- Buffer between a 620 kg steel-cased battery and the lift-out steel gate at each end of its bay. Two in each tractor, 400 a year.
- Datum: the middle between the gate's two M6 threads, which are 134 apart and 192 above the floor. The gate is 8 thick.
- The battery's end is 25.5 from the gate; its underside is 165 above the floor. Leave it 3.5 of play. Shims of 0 to 5, normally 2, go behind this part.
- The gate drops into notches whose floor is at 100, just inside a side plate whose top is at 160.
- A gate put in back to front must not go down.
- Load: half the battery's weight thrown sideways, 3 kN, again and again.

25.5 less 3.5 of play and a 2 mm shim leaves 20 mm. At that thickness acetal takes the blows without marking the battery's case, and a flat outline can be milled from 20 mm plate, with the holes and countersinks in the same clamping. It isn't laser cut: so thick, the edge would melt and burn, and hot acetal gives off formaldehyde.

The bar is 170 × 32. Spread over it, 3 kN is about 0.6 MPa, far below what acetal bears. The screw heads are sunk flush, so none stands out to strike the battery, and M6 × 30 screws pass through pad, shim and gate exactly.

A tongue 28 wide hangs from the middle to 104 above the floor. The right way round, it hangs free inside the bay, 4 above the level of the notches' floor. With the gate reversed, it lands on the side plate's top at 160 and holds the gate 56 mm up, where nobody can take it for shut. The inner corners are rounded to 8, so that the tongue doesn't crack off.

CAD program (FreeCAD, mm):

```python
"""Gate pad. Its tongue strikes the side plate's top if the gate is offered the wrong way round.

Drawn lying flat: y is up in the tractor, and z runs from the shim (z = 0) toward the battery.
"""

import math
import FreeCAD as App
import Part
from FreeCAD import Vector

CLEAR = {3: 3.4, 4: 4.5, 5: 5.5, 6: 6.6, 8: 9, 10: 11, 12: 13.5, 16: 17.5}


def both(half):
    """The corners of the +x half, followed by their mirror images."""
    return [*half, *[(-c[0], *c[1:]) for c in reversed(half) if c[0]]]


def trace(corners):
    """A closed wire through corners (x, y, r), each rounded to radius r."""
    points, turns, edges = [Vector(x, y, 0) for x, y, _ in corners], [], []
    for k, (p, (_, _, r)) in enumerate(zip(points, corners)):
        a = (points[k - 1] - p).normalize()
        b = (points[(k + 1) % len(points)] - p).normalize()
        half = a.getAngle(b) / 2
        reach = r / math.tan(half)
        middle = p + (a + b).normalize() * (r / math.sin(half) - r)
        turns.append((p + a * reach, middle, p + b * reach))
    for (start, middle, end), following in zip(turns, turns[1:] + turns[:1]):
        edges.append(Part.Arc(start, middle, end).toShape())
        edges.append(Part.LineSegment(end, following[0]).toShape())
    return Part.Wire(edges)


def sunk(shape, m, spots, top):
    """Clearance holes, countersunk for ISO 10642 heads."""
    head = 1.12 * m
    for x, y in spots:
        shape = shape.cut(Part.makeCylinder(CLEAR[m] / 2, top + 2, Vector(x, y, -1)))
        # A 90 degree cone is as deep as its radius
        shape = shape.cut(Part.makeCone(0, head, head, Vector(x, y, top - head)))
    return shape


GATE_Z = 100
GATE_SCREWS = [(-67, 192), (67, 192)]
PAD_T = 20
PAD_OUTLINE = (85, 16)

foot, (half, high) = GATE_Z + 4 - GATE_SCREWS[0][1], PAD_OUTLINE
outline = trace(both([(14, foot, 6), (14, -high, 8), (half, -high, 6), (half, high, 6)]))
pad = Part.Face(outline).extrude(Vector(0, 0, PAD_T))
pad = sunk(pad, 6, [(y, 0) for y, _ in GATE_SCREWS], PAD_T)

result = pad
Part.show(result)
```
